Two hinges in a stabilised fork swing 6° each way, up to five times a second, each on a pin that runs in a pair of flanged plastic bushes for 2 mm shafts. Measured along the pin from its fixed end, that end must hold itself in a 2.02 mm hole in glass-filled nylon, at least 3 deep, and the far end rests in another 2.02 hole; in the tilt hinge the bushes centre at 4.5 and 11.3 and the supports at about 1.5 and 14.5, in the sideways hinge at 5.2 and 12.5 and at 1.8 and 15.1, and 16.1 is the most there is room for. Pressing the fork on a plate puts 130 N across the tilt hinge's bushes, and a tipping moment of 0.9 N m on the other pair. The yearly need is 40,000.

In the tilt hinge each bush brings 65 N at up to 3.2 mm from a support, or 65 × 3.2 / 0.785 = 265 MPa. In the other, 0.9 N m gives 900 / 13.3 × 3.4 / 0.785 = 293 MPa. Hardened 420 stainless carries that easily, and its ground journal is kind to the plastic bushes.

The pin is 16 mm long and 2.0 across. It has no head, because in the sideways hinge the fixed end goes into its hole first. Instead the first 2.8 mm is left at 2.03 and knurled, which raises crests to 2.1. Only these cut into the 2.02 hole, so the nylon boss isn't split by a full press fit.

The other end has a slim chamfer that finds the bushes and the far hole. At 40,000 a year the blank is cut from wire and formed in a header, then knurled, hardened and ground on the journal only.

The part in CadQuery (millimetres):

```python
"""Pivot pin."""

import cadquery as cq

PIN_D = 2
PIN_L = 16
KNURL_L = 2.8
KNURL_BLANK = 2.03  # the crests are rolled up from this diameter, at which the knurl is drawn plain


def pin_profile(stock=0):
    """Half of the pivot pin, as (radius, z), from its knurled end."""
    knurl, journal = KNURL_BLANK / 2, (PIN_D + stock) / 2
    return [(0, 0), (knurl - 0.2, 0), (knurl, 0.2), (knurl, KNURL_L), (journal, KNURL_L + 0.1), (journal, PIN_L - 0.3), (PIN_D / 2 - 0.2, PIN_L), (0, PIN_L)]


result = cq.Workplane("XZ").polyline(pin_profile()).close().revolve(360, (0, 0), (0, 1))
```
